Three fingers, 120° apart, hinge in the palm of a robot claw, and a sliding yoke inside it moves them. Heights are from the palm's back face.

- Fingers: 17 thick, root radius 13, on 6 mm pins at radius 112, height 16. Each pin is 30 long between its Ø14 heads. The fingers swing 61.5° inward through the front.
- Yoke: three arms, reaching 101.5, working between heights 4.3 and 27.7.
- At each pin a 25 x 17 pad, corners R1.6, is bonded into a window in the floor. It comes in from the front with its finger, and stands 3 proud of the back. It is tight on the pin, and anchors the link that moves the fingertip.
- Forearm: spigot Ø34 x 2. On a 46 mm circle, three M4 studs midway between the fingers, a 3 mm pin at 0° and a 4 mm wire sleeve at -38°. Two 8 mm sliding rods at radius 22.2, at ±90°.
- A lamp seats at height 32, on a 1.5 mm lid flush with the front.
- One finger may take 300 N at its lever alone. Its link then pulls on the pad with up to 1280 N.
- Light weight matters at the end of the arm.
- 100 a year.

The yoke needs a three-armed room and the pins need firm cheeks, so the palm is a 32 mm thick 6061 plate milled out from the front. What remains is a 2.5 mm floor and walls of 2.8 mm, or 2 mm at the ends of the noses.

The outline follows the arms. Three blunt noses reach 134 from the middle, and hollow arcs between them come in to 52, which removes metal where nothing works.

Each finger has a slot 17.6 wide, 0.3 mm clear on each side. The cheeks beside it are faced to 30 mm across, so each is 6.2 mm thick at the pin. Lever and link together load the pin with at most 300 + 1280 = 1580 N. Over two cheeks that is 1580 / (2 x 6 x 6.2) = 21 MPa, against a yield of about 275.

Corners of 4.2 mm radius let an 8 mm cutter finish the room, which is 29.5 mm deep. A 1.5 mm rebate takes the lid. The floor has the Ø34 hole, three windows for the pads, and 8.5 mm holes in which the rods slide without touching.

The model, in FreeCAD:

```python
"""Palm. Its back face lies at z = 165, so heights from that face are z - 165; the finger at 0 degrees lies along +X."""

import math
import FreeCAD as App
import Part
from FreeCAD import Vector

CLEAR = {2.5: 2.9, 3: 3.4, 4: 4.5, 5: 5.5, 6: 6.6}
SLIP, SNUG = 0.04, 0.02  # play of the bonded pads in their windows; of the finger pins in their holes
LEAD_IN = 0.5
POCKET_R = 4.2
PALM_BACK, PALM_FACE, PALM_NOSE, PALM_WAIST, PALM_TIP_W, PALM_TIP_R, PALM_ROUND = 165, 197, 134, 52, 30, 11, 1.5
PALM_FLOOR = 2.5
PALM_WALL = 2.8
LID_T = 1.5
LID_RIM = 1.8
LID_REACH = 94
SLOT_END = 132
PALM_PILOT = 34
PALM_PCD = 46
PALM_DOWEL_ANGLE = 0
LAMP_WAY = 4.5
LAMP_WAY_ANGLE = -38
ROD_R = 22.2
ROD_WAY = 8.5
FINGERS = 3
ROOT_R = 112
ROOT_Z = 181
FINGER_T = 17
FINGER_PLAY = 0.3
PIVOT_D = 6
PIVOT_HEAD = 14
ROOT_GRIP = 30
PAD_L = 25
PAD_W = 17
PAD_R = 1.6


def polar(radius, angle, centre=(0, 0)):
    return centre[0] + radius * math.cos(math.radians(angle)), centre[1] + radius * math.sin(math.radians(angle))


def circle_of(pcd, count, first=0):
    return [polar(pcd / 2, first + 360 * k / count) for k in range(count)]


ARMS = [360 * k / FINGERS for k in range(FINGERS)]
POSTS, RODS = circle_of(PALM_PCD, FINGERS, 180 / FINGERS), circle_of(2 * ROD_R, 2, 90)
LAMP_WAY_AT, PALM_DOWEL = polar(PALM_PCD / 2, LAMP_WAY_ANGLE), polar(PALM_PCD / 2, PALM_DOWEL_ANGLE)
FLOOR_Z, LID_Z = PALM_BACK + PALM_FLOOR, PALM_FACE - LID_T


def on_arms(shapes):
    """Copies of the shapes on every arm, from those on the arm along +X."""
    return [s.rotated(Vector(0, 0, 0), Vector(0, 0, 1), a) for a in ARMS for s in shapes]


def prism(face, z, height):
    return face.translated(Vector(0, 0, z)).extrude(Vector(0, 0, height))


def rounded_box(length, width, height, radius, x, z):
    """A box with rounded upright edges, its base centred at (x, 0, z)."""
    box = Part.makeBox(length, width, height, Vector(x - length / 2, -width / 2, z))
    return box.makeFillet(radius, [e for e in box.Edges if e.BoundBox.ZLength > height / 2])


def palm_outline(inset=0, nose=PALM_NOSE, tip_r=PALM_TIP_R):
    """Three blunt noses, joined by hollow arcs."""
    corner, tip = (PALM_NOSE, PALM_TIP_W / 2), 180 / FINGERS
    along, aside = polar(math.hypot(*corner), tip - math.degrees(math.atan2(corner[1], corner[0])))
    radius = (aside ** 2 + (along - PALM_WAIST) ** 2) / (2 * (along - PALM_WAIST))
    hollow = Vector(*polar(PALM_WAIST + radius, tip), 0)

    # the rounding of a nose touches its flat end and the hollow arc
    x = nose - tip_r
    y = hollow.y - math.sqrt((radius + inset + tip_r) ** 2 - (x - hollow.x) ** 2)
    centre = Vector(x, y, 0)
    way = (hollow - centre).normalize()
    flat_end = Vector(nose, y, 0)
    middle = centre + (way + Vector(1, 0, 0)).normalize() * tip_r
    arc_end = centre + way * tip_r

    def below(p):
        return Vector(p.x, -p.y, 0)

    next_x, next_y = polar(arc_end.Length, 2 * tip - math.degrees(math.atan2(arc_end.y, arc_end.x)))
    edges = [
        Part.Arc(below(arc_end), below(middle), below(flat_end)).toShape(),
        Part.LineSegment(below(flat_end), flat_end).toShape(),
        Part.Arc(flat_end, middle, arc_end).toShape(),
        Part.Arc(arc_end, Vector(*polar(PALM_WAIST - inset, tip), 0), Vector(next_x, next_y, 0)).toShape(),
    ]
    return Part.Face(Part.Wire(on_arms(edges)))


def palm_room(inset, reach, radius):
    """The middle of the palm so far inside its outline, out to reach along each arm."""
    return palm_outline(inset, reach, radius)


def palm_cavity():
    height = PALM_FACE - FLOOR_Z
    room = prism(palm_room(PALM_WALL, LID_REACH - 1, POCKET_R), FLOOR_Z, height)
    # the fingers swing inward in these slots
    slot = rounded_box(SLOT_END, FINGER_T + 2 * FINGER_PLAY, height, POCKET_R, SLOT_END / 2, FLOOR_Z)
    return room.multiFuse(on_arms([slot])).removeSplitter()


palm = prism(palm_outline(), PALM_BACK, PALM_FACE - PALM_BACK)
palm = palm.makeFillet(PALM_ROUND, [e for e in palm.Edges if e.BoundBox.ZLength < 0.1])
palm = palm.cut(palm_cavity())
palm = palm.cut(prism(palm_room(LID_RIM, LID_REACH, POCKET_R), LID_Z, LID_T))

pad = rounded_box(PAD_L + SLIP, PAD_W + SLIP, PALM_FLOOR, PAD_R + SLIP / 2, ROOT_R, PALM_BACK)
palm = palm.cut(on_arms([pad]))

holes = []
for d, points in ((PALM_PILOT, [(0, 0)]), (CLEAR[4], POSTS), (ROD_WAY, RODS), (LAMP_WAY, [LAMP_WAY_AT]), (3.1, [PALM_DOWEL])):
    for x, y in points:
        holes.append(Part.makeCylinder(d / 2, PALM_FLOOR, Vector(x, y, PALM_BACK)))
palm = palm.cut(holes)
palm = palm.cut(Part.makeCone(PALM_PILOT / 2 + LEAD_IN, PALM_PILOT / 2, LEAD_IN, Vector(0, 0, PALM_BACK)))

pin = Part.makeCylinder((PIVOT_D + SNUG) / 2, ROOT_GRIP, Vector(ROOT_R, -ROOT_GRIP / 2, ROOT_Z), Vector(0, 1, 0))
heads = [
    Part.makeCylinder(PIVOT_HEAD / 2 + 0.25, 5, Vector(ROOT_R, side * ROOT_GRIP / 2, ROOT_Z), Vector(0, side, 0))
    for side in (-1, 1)
]
palm = palm.cut(on_arms(heads))
palm = palm.cut(on_arms([pin]))

result = palm.removeSplitter()
Part.show(result)
```
